Mecanum wheels of 254 mm diameter roll on twelve free rollers each, and this is the roller's soft running surface, fixed for good to an aluminium core of 25 mm diameter and 90 mm length. The rollers stand 30° apart at 45° to the wheel's axis, the middle of each on a 108 mm radius, and together they must give the wheel a round outline with no gap between one roller and the next. One roller at a time may carry 1.13 kN on hard indoor floors, sometimes damp, and 2,400 are needed a year.

At 2,400 a year a mould pays, so the tread is TPU of 90 Shore A, moulded straight onto the primed core. That bonds it and saves a fitting step.

The wheel sets the shape. Its radius of 127 mm less 108 mm leaves 19 mm, so the tread is 38 mm across in the middle. Towards the ends a 45° roller must taper to follow the wheel's circle. An arc of 2 x 108 + 19 = 235 mm radius does this closely and ends at 29.5 mm diameter.

With 89 mm of length each roller covers about 30.5° of the wheel, just more than the 30° pitch. Half a millimetre of core stays bare at each end.

The wall is 6.5 mm in the middle and 2.25 mm at the ends. The taper also lets the two mould halves part at the middle without added draft, and the gate feeds the thickest place there.

The model, in build123d:

```python
"""Roller tread. Polyurethane, 90 Shore A, moulded on its core."""

import math
from build123d import *

WHEEL_D = 254
ROLLER_D = 38
TREAD_L = 89
ROLLER_ORBIT = (WHEEL_D - ROLLER_D) / 2
TREAD_R = 2 * ROLLER_ORBIT + ROLLER_D / 2  # the arc that keeps the wheel's outline round
CORE_D = 25

end = ROLLER_D / 2 - TREAD_R + math.sqrt(TREAD_R**2 - (TREAD_L / 2) ** 2)
with BuildPart() as part:
    with BuildSketch(Plane.XZ):
        with BuildLine():
            Polyline((end, TREAD_L / 2), (CORE_D / 2, TREAD_L / 2), (CORE_D / 2, -TREAD_L / 2), (end, -TREAD_L / 2))
            ThreePointArc((end, -TREAD_L / 2), (ROLLER_D / 2, 0), (end, TREAD_L / 2))
        make_face()
    revolve(axis=Axis.Z)

result = part.part
```
